A machining centre of 5.5 t, with up to 600 kg of work on its table, stands on six of these adjustable supports; on an uneven floor three of them may carry everything, which is 6100 × 9.81 / 3 = 20 kN each. Heights count from the seat of the floor pad, a recess 24.5 mm across and 7 mm deep: the bed's M30 × 2 thread runs from 45 to 90 mm, a lock nut 15 mm high lies on top of it, and above that is a spanner pocket, 100 mm wide and open to the side, whose roof is at 215 mm. The support has to raise or lower the bed by 15 mm amid dripping coolant and fine chips, and 720 are needed a year.

The part has to carry 20 kN, adjust by 15 mm either way and be turned from a low pocket. It is turned from C45 bar, threaded M30 × 2 and blackened.

The whole screw is 145 mm long and can't enter the 125 mm high pocket from above, so it goes in from below, hexagon first. That decides the head: 22 mm across flats is 25.4 mm over the corners, which passes the bed's thread and then the lock nut, both about 27.8 mm inside.

The thread ends 125 mm above the pad. The nut's top is at 105 mm, so about 18 mm of full thread is left for raising the bed. The plain tip, 24 mm across and 12 mm long, stands in the pad's recess with 0.25 mm of play all round. Its chamfer leaves a face of 21 mm, and the pressure there is 20,000 / 346 = 58 N/mm², which C45 bears easily.

CAD program (CadQuery, mm):

```python
"""Levelling screw."""

import math
import cadquery as cq

LEVELLER_THREAD = (30, 2)
LEVELLER_SPAN = (12, 125)
LEVELLER_TIP = 24

(d, _), (start, end) = LEVELLER_THREAD, LEVELLER_SPAN

tip = cq.Workplane("XY").circle(LEVELLER_TIP / 2).extrude(start).faces("<Z").edges().chamfer(1.5)
shank = (
    cq.Workplane("XY", origin=(0, 0, start))
    .circle(d / 2)
    .extrude(end - start)
    .edges("%CIRCLE")
    .chamfer(1.5)
)
hexagon = (
    cq.Workplane("XY", origin=(0, 0, end))
    .polygon(6, 22 / math.cos(math.pi / 6))
    .extrude(20)
)

result = shank.union(tip).union(hexagon)
```
